- A mark on the hub of a robot's upper arm. A fitter sights by it to bring the arm near upright before a gauge pin goes in.
- It must show the arm's direction at a glance from a few metres, against light paint.
- Seat: a flat steel face with two M4 threads, 8 mm deep and 16 mm apart, on a line square to the arm.
- Room: 40 mm in front of the face.
- With the arm upright, a balance spring's bracket, 36 mm wide, stands 65 mm in front of the face. From straight in front it hides the arm's middle line at the mark's height, and more than half of the mark.
- It swings with the arm and carries no load. Dust and wiping are all it meets.
- 150 a year.

An arrowhead shows direction better than a line, so this is a triangle, 36 wide at the base and 32 long to its sharp corners, or 33 by 31 once they are rounded. Its point lies along the arm toward the shoulder, and hangs straight down when the arm is upright. The spring's bracket then hides the point from straight in front, so the fitter sights past it from about 25 degrees toward the robot's rear, where the whole mark shows.

The two screws sit 7 mm in from the base, 8 mm to each side, where the triangle is widest. Two of them keep it from turning, which a single screw wouldn't. The holes are 4.5 mm, so there is a little play; that's enough for sighting, as the gauge pin does the exact work.

It is 2 mm S235, stiff enough to lie flat under two button heads. The base corners are rounded by 2 mm, because hands and cloths pass there. They pass the point too, and at 59 degrees it would scratch or catch them if it were left sharp, so it is rounded by 1 mm. That takes only 1 mm off its length, and it still reads as a point. It is cut flat with no bends, then zinc-plated. That keeps rust off, but bright zinc is nearly as light as the paint and hardly shows from a few metres. So the front is painted matt black over the zinc before the mark is fitted. A primer made for zinc goes under the paint, which would otherwise peel with wiping.

The model, in OpenSCAD:

```openscad
// Zero mark.

$fn = 96;

eps = 0.01;

clear_m4 = 4.5;
mark_screws = [[-7, -8], [-7, 8]];

length = 32;
width = 36;
t = 2;
corner_r = 2;
point_r = 1;

half_angle = atan(width / 2 / length);  // at the point
corner_y = width / 2 - corner_r / tan((90 - half_angle) / 2);

module outline() {
    hull() {
        for (y = [-corner_y, corner_y])
            translate([-corner_r, y])
                circle(r = corner_r);
        // the point
        translate([-length + point_r / sin(half_angle), 0])
            circle(r = point_r);
    }
}

module drill(points, d, depth) {
    for (p = points)
        translate([p[0], p[1], -eps])
            cylinder(d = d, h = depth + 2 * eps);
}

difference() {
    linear_extrude(height = t)  // its front, at z = t, is painted matt black over the zinc
        outline();
    drill(mark_screws, clear_m4, t);
}
```
